A hand-moved joystick has to return to upright by itself. This small part, one a year, turns a spring's push into that return.

Heights are below the stick's pivot. The part slides on a 5.94 mm steel shaft that tilts 10° any way, and 14° into a corner. It bears up against a flat polycarbonate face at 10, which has a 12 mm hole round the shaft. A coil spring, 9.7 inside and 11.5 outside, pushes it up with 12.8 N; its upper end is at 12. The spring's lower end stands in a cup on the shaft, with its rim at 16 and its floor at 24, bore 12.5. A circuit board with a 26 mm hole lies round the part, from 11.7 to 13.3.

The hand holds the stick 58.5 above the pivot, and should feel about 2 N as it leaves the centre. Silicone grease is allowed.

When the stick tilts, a flat flange on the shaft lifts onto one edge and squeezes the spring. The flange's radius therefore sets the feel: 12.8 × 9 / 58.5 = 2.0 N, so it is 18 across. That bridges the 12 mm hole, and with the stick in a corner the edge reaches 12.2 from the axis, inside the board's 13.

The flange is 2 thick and puts the spring's end at 12. In a corner the part slides down about 2.6, and 4 is free above the cup's rim. A 9 mm hub centres the spring. It brings the guided length to 9.5, which keeps the part square on the shaft under an edge load, and even in a corner it clears the cup's floor by 1.9.

Acetal slides well on steel and on the polycarbonate face. It is turned from bar, with a 6 mm bore and a chamfer that leads the spring on.

The model, in OpenSCAD:

```openscad
// Spring seat. Its flat face, on z = 0, tips on the body and so centres the stick. Bore and face run in the pivot's grease.

$fn = 96;

LEAD = 0.5;
STEM_BORE = 6;
SEAT_D = 18;
SEAT_T = 2;
SEAT_HUB_D = 9;
SEAT_L = 9.5;

module seat() {
    rotate_extrude()
        polygon([
            [STEM_BORE / 2, 0],
            [STEM_BORE / 2, -SEAT_L],
            [SEAT_HUB_D / 2 - LEAD, -SEAT_L],
            [SEAT_HUB_D / 2, -SEAT_L + LEAD],
            [SEAT_HUB_D / 2, -SEAT_T],
            [SEAT_D / 2, -SEAT_T],
            [SEAT_D / 2, 0]
        ]);
}

seat();
```
